We need the wheel that turns a rubber track at the front of a tracked robot, opposite the driven sprocket. It runs freely on a bearing hub. Quantity: 40 a year.

The hub offers a 58 mm spigot and a 94 mm flange with three M8 threads on a 76 circle. The wheel's mid-plane is the track's mid-plane.

The track's inner face must run at radius 90. Two rows of guide horns stand inward from it, with 26 between them. Steel-cored bars 28 long, at a pitch of 72, carry the load, with open windows between them.

The track normally loads the wheel with 2,250 N and with 4,950 N when a stone is caught. A hard blow can reach 25 kN. The wheel runs in water and grit.

A plain disc is enough, because this wheel only guides the track and drives nothing. It is laser-cut from 20 mm S235 plate, with the bore left 2 mm small and the bolt holes left out. The bore and the rim's chamfers are then turned and the bolt holes are drilled, before zinc plating. In plate this thick, a laser's taper and tolerance can use up the bore's 0.3 of play on the spigot, and 9 mm holes are too small to cut cleanly.

The diameter is 180, to match the track's inner face. The 20 mm thickness leaves 3 on each side between the guide horns.

Square edges on the rim would cut into the guide horns when the robot turns, so both edges have a 1 mm chamfer. That leaves 18 mm of tread. If one bar takes the whole 25 kN blow, the nominal pressure is 25,000 / (18 × 28) = 50 MPa.

The 58.3 bore centres on the hub's spigot, and three 9 mm holes take the M8 bolts. Nine 24 mm holes on a 126 circle remove 0.64 kg. They leave 15 mm of rim outside them, 19 between neighbours, and start 4 outside the hub's flange.

The model, in CadQuery:

```python
"""Idler. z = 0 on one face; the track's mid-plane lies at z = 10."""

import cadquery as cq

CLEAR = {3: 3.4, 4: 4.5, 5: 5.5, 6: 6.6, 8: 9, 10: 11, 12: 13.5}
tread_r = 90
disc_t = 20
disc_bore = 58
disc_circle = 76

result = (
    cq.Workplane("XY")
    .circle(tread_r)
    .extrude(disc_t)
    .edges("%CIRCLE")
    .chamfer(1)  # spares the track's guide horns
    .cut(cq.Workplane("XY").circle((disc_bore + 0.3) / 2).extrude(disc_t))
    .cut(
        cq.Workplane("XY")
        .polarArray(disc_circle / 2, 0, 360, 3)
        .circle(CLEAR[8] / 2)
        .extrude(disc_t)
    )
    .cut(
        cq.Workplane("XY")
        .polarArray(126 / 2, 20, 360, 9)
        .circle(24 / 2)
        .extrude(disc_t)
    )
)
```
